Design the wheel that drives one track of a pool robot. x is measured outward from the robot's middle, in mm.

- It runs on a fixed tapered bush: 27.0 across at x 162, 26.3 at x 187. Stops: a collar at x 161.7, which meets the bush in a radius of 1, and a 40 mm disc at x 187.
- It is driven from inside by a 17-tooth gear, module 1.5, 20°, on an axis 46.5 from the wheel's, with teeth from x 162 to 183.
- An idling gear turns on the outside of the wheel's hub, from x 162.1 to 172.1; its bore is 33.0, opening outward by 0.8° a side, its outside 70.5. A pinion 28.5 across, also 46.5 from the axis, reaches x 173.5, and its 6 mm screw head x 176.
- Track: inner face at radius 68.5; cogs at a pitch of 10, 44 to the turn, 4 deep, 2.8 thick at the tip and 4.4 at the root, from x 164.4 to 191.4. The wheel must keep it from walking off sideways.
- Torque 2.5 N m, peak 5; 26 rpm; track pull about 70 N.
- Side cover: keep inside x 194.5.
- Under water. 40,000 a year.

The gear's offset fixes the ring: 17 + 2 x 46.5 / 1.5 = 79 teeth. They are moulded into the wheel from x 175 to 184, outboard of the idling gear. At 5 N m a tooth carries 5 / 0.059 = 84 N.

- Injection moulded in ABS: stiff, cheap, and hidden from the sun.
- The rim has 44 pockets for the cogs. Every other one opens outward, the rest inward. Their blind ends, at x 164 and 191.8, leave the cogs 0.4 each way and so guide the track on both sides without loose flanges. Each set is formed from its own side of the mould.
- The bore tapers like the bush, with 0.2 of play along its running length. This gives the mould its draft without letting the wheel wobble.
- The hub's outside tapers too, and a shoulder at x 172.4 keeps the idling gear in place.
- Five ribbed spokes join hub and rim; the windows between them save material and let water through.

The part in CadQuery (millimetres):

```python
"""Drive wheel."""

import math
import cadquery as cq

WALL = 2.5
SHUT_OFF = 4  # the lean of an edge along which the halves of a mould shut on each other
TRACK_X0 = 162
WHEEL_TEETH = 44
BELT_R0 = 68.5
COG_R = 64.5
STUB_END = 187
BUSH_D = 27
BUSH_ROOT_R = 1
HUB_D = 33
WEB_X, BAND_X, GUIDE_X, FLANGE_X = 184, 175, 164, 191.8  # wheel's spokes, start of its ring gear, the faces that guide the track
WHEEL_PLAY, HUB_DRAFT = 0.2, 0.8  # bore and journal taper alike, so that the play is the same all along a hub
MODULE = 1.5
Z_RING = 79
BACKLASH = 0.25


def tan(degrees):
    return math.tan(math.radians(degrees))


def polar(r, degrees):
    return r * math.cos(math.radians(degrees)), r * math.sin(math.radians(degrees))


def outline(x, corners, r, grow=0):
    """A wire at x around convex corners (y, z), rounded by r and offset outward by grow."""
    flat = [cq.Vector(x, *c) for c in corners]
    normals = [(b - a).normalized().cross(cq.Vector(1, 0, 0)) for a, b in zip(flat, flat[1:] + flat[:1])]
    bends = []
    for k, p in enumerate(flat):
        before, after = normals[k - 1], normals[k]
        centre = p - (before + after) * (r / (1 + before.dot(after)))
        bends.append([centre + n * (r + grow) for n in (before, (before + after).normalized(), after)])
    edges = []
    for bend, following in zip(bends, bends[1:] + bends[:1]):
        edges += [cq.Edge.makeThreePointArc(*bend), cq.Edge.makeLine(bend[-1], following[0])]
    return cq.Wire.assembleEdges(edges)


def turned(*profile):
    """A revolve about the x axis, of the closed profile (x, diameter)."""
    return cq.Workplane("XY").polyline([(x, d / 2) for x, d in profile]).close().revolve(360, (0, 0, 0), (1, 0, 0))


def stepped(*steps):
    """A solid round body through steps (x, diameter)."""
    return turned((steps[0][0], 0), *steps, (steps[-1][0], 0))


def pin(a, b, d, draft=0):
    """A boss or hole, d across at a, narrowing toward b by draft degrees."""
    return stepped((a, d), (b, d - 2 * abs(b - a) * tan(draft)))


def around(body, count, start=0):
    """Copies of a body, spaced evenly about the x axis."""
    return cq.Compound.makeCompound(
        [body.moved(cq.Location((0, 0, 0), (1, 0, 0), start + k * 360 / count)) for k in range(count)]
    )


def gear(x, thin=0.0):
    """The outline of the hollow of the involute ring gear at x."""
    r = MODULE * Z_RING / 2
    base, inv = r * math.cos(math.radians(20)), lambda a: math.tan(a) - a
    low, high = r - 0.8 * MODULE + thin, r + 1.25 * MODULE + thin
    mid = (low + high) / 2
    width = math.pi * MODULE / 2 + BACKLASH / 2 + 2 * thin
    half = lambda q: math.degrees(width / (2 * r) + inv(math.radians(20)) - inv(math.acos(base / q)))
    wire = cq.Workplane("YZ", origin=(x, 0, 0)).moveTo(*polar(low, 180 / Z_RING - half(low)))
    for k in range(Z_RING):
        middle = (k + 0.5) * 360 / Z_RING
        at = lambda q, a: polar(q, middle + a)
        wire = (
            wire.threePointArc(at(mid, -half(mid)), at(high, -half(high)))
            .threePointArc(at(high, 0), at(high, half(high)))
            .threePointArc(at(mid, half(mid)), at(low, half(low)))
            .threePointArc(at(low, 180 / Z_RING), at(low, 360 / Z_RING - half(low)))
        )
    return wire.close().val()


def toothed(a, b):
    """Teeth from a to b, with half a degree of draft."""
    return cq.Workplane(obj=cq.Solid.makeLoft([gear(a), gear(b, abs(b - a) * tan(0.55))], True))


def wheel_windows(bore):
    points = [polar(r, a) for r, a in ((HUB_D / 2 + 11, -19), (bore, -26), (bore * 1.08, 0), (bore, 26), (HUB_D / 2 + 11, 19))]
    window = (
        cq.Workplane("YZ", origin=(WEB_X - 1, 0, 0))
        .polyline(points)
        .close()
        .extrude(STUB_END + 1 - (WEB_X - 1))
        .edges("|X")
        .fillet(4)
    )
    return around(window.val(), 5)


def cog_pockets(outward):
    """Every other pocket for the track's cogs opens outward, the rest inward, so that their blind ends guide the track both ways."""
    pocket = [polar(r, a) for r, a in ((COG_R - 0.3, -1.5), (BELT_R0 + 2, -2.4), (BELT_R0 + 2, 2.4), (COG_R - 0.3, 1.5))]
    a, b = (GUIDE_X, FLANGE_X + 3) if outward else (FLANGE_X, TRACK_X0 - 1)
    body = cq.Solid.makeLoft([outline(a, pocket, 0.5), outline(b, pocket, 0.5, abs(b - a) * tan(0.5))], True)
    return around(body, WHEEL_TEETH // 2, outward * 360 / WHEEL_TEETH)


def pocket_mouths():
    """A shallow relief along the edges of each outward pocket, which widens toward its open end; the flanks under it stay straight."""
    def section(x):
        run, floor = (x - GUIDE_X) * tan(SHUT_OFF), BELT_R0 - 0.6 - (x - GUIDE_X) * tan(0.5)
        top, side = BELT_R0 - 0.2 + run, 2.55 + 0.8 * run
        points = [(floor, -side), (top, -side), (top, side), (floor, side)]
        return cq.Wire.makePolygon([cq.Vector(x, y, z) for y, z in points], close=True)

    return around(cq.Solid.makeLoft([section(GUIDE_X), section(FLANGE_X + 3)], True), WHEEL_TEETH // 2, 360 / WHEEL_TEETH)


def bush_diameter(x):
    """The running face of a wheel's bush."""
    return BUSH_D - 2 * (x - TRACK_X0) * tan(HUB_DRAFT)


def hub_diameter(x):
    """The outside of a wheel's hub, on which the intermediate gear runs."""
    return HUB_D - WHEEL_PLAY + 2 * (x - TRACK_X0) * tan(HUB_DRAFT)


rim, web, shoulder = 61.4, STUB_END - 0.3, 172.4

part = stepped(
    (TRACK_X0, 2 * BELT_R0 - 2 * (FLANGE_X - TRACK_X0) * tan(0.7)),
    (FLANGE_X, 2 * BELT_R0),
    (FLANGE_X, 2 * BELT_R0 - 0.2),
    (FLANGE_X + 2.2, 2 * BELT_R0 - 0.2),
)
part = part.cut(cog_pockets(False)).cut(cog_pockets(True)).cut(pocket_mouths())

inside = turned(
    (TRACK_X0 - 1, hub_diameter(TRACK_X0 - 1)),
    (TRACK_X0 - 1, 2 * rim + 0.15),
    (BAND_X, 2 * rim - 0.3),
    (BAND_X, HUB_D + 2.6),
    (shoulder, HUB_D + 2.5),
    (shoulder, hub_diameter(shoulder)),
)
ring = toothed(WEB_X, BAND_X).cut(pin(BAND_X - 1, WEB_X + 1, HUB_D + 2.6, -1))
recess = pin(FLANGE_X + 3, web, 2 * rim, 1).faces("<X").edges().fillet(WALL / 2)
bore = stepped(
    (TRACK_X0 - 1, BUSH_D + 2 + 2 * BUSH_ROOT_R),
    *((x, bush_diameter(x) + WHEEL_PLAY) for x in (TRACK_X0 + BUSH_ROOT_R, web + 1)),
)
part = part.cut(inside).cut(ring).cut(recess).cut(wheel_windows(50)).cut(bore)

# where the spokes meet the hub
part = part.edges().filter(lambda e: abs(e.Center().x - WEB_X) < 0.01 and e.Length() > 100).fillet(WALL / 2)

# ribs on the spokes
rib = (
    cq.Workplane("YZ", origin=(web - 0.5, 0, 0))
    .center(-(61.8 + 21.5) / 2, 0)
    .rect(61.8 - 21.5, 1.8)
    .extrude(5, taper=1)
)
part = part.union(around(rib.val(), 5))


def rib_foot(edge):
    """Whether an edge is a long side of a rib, where it stands on its spoke."""
    c = edge.Center()
    return abs(c.x - web) < 0.01 and 20 < edge.Length() < 50 and math.hypot(c.y, c.z) < 50


part = part.edges().filter(rib_foot).fillet(0.5)

result = part
```
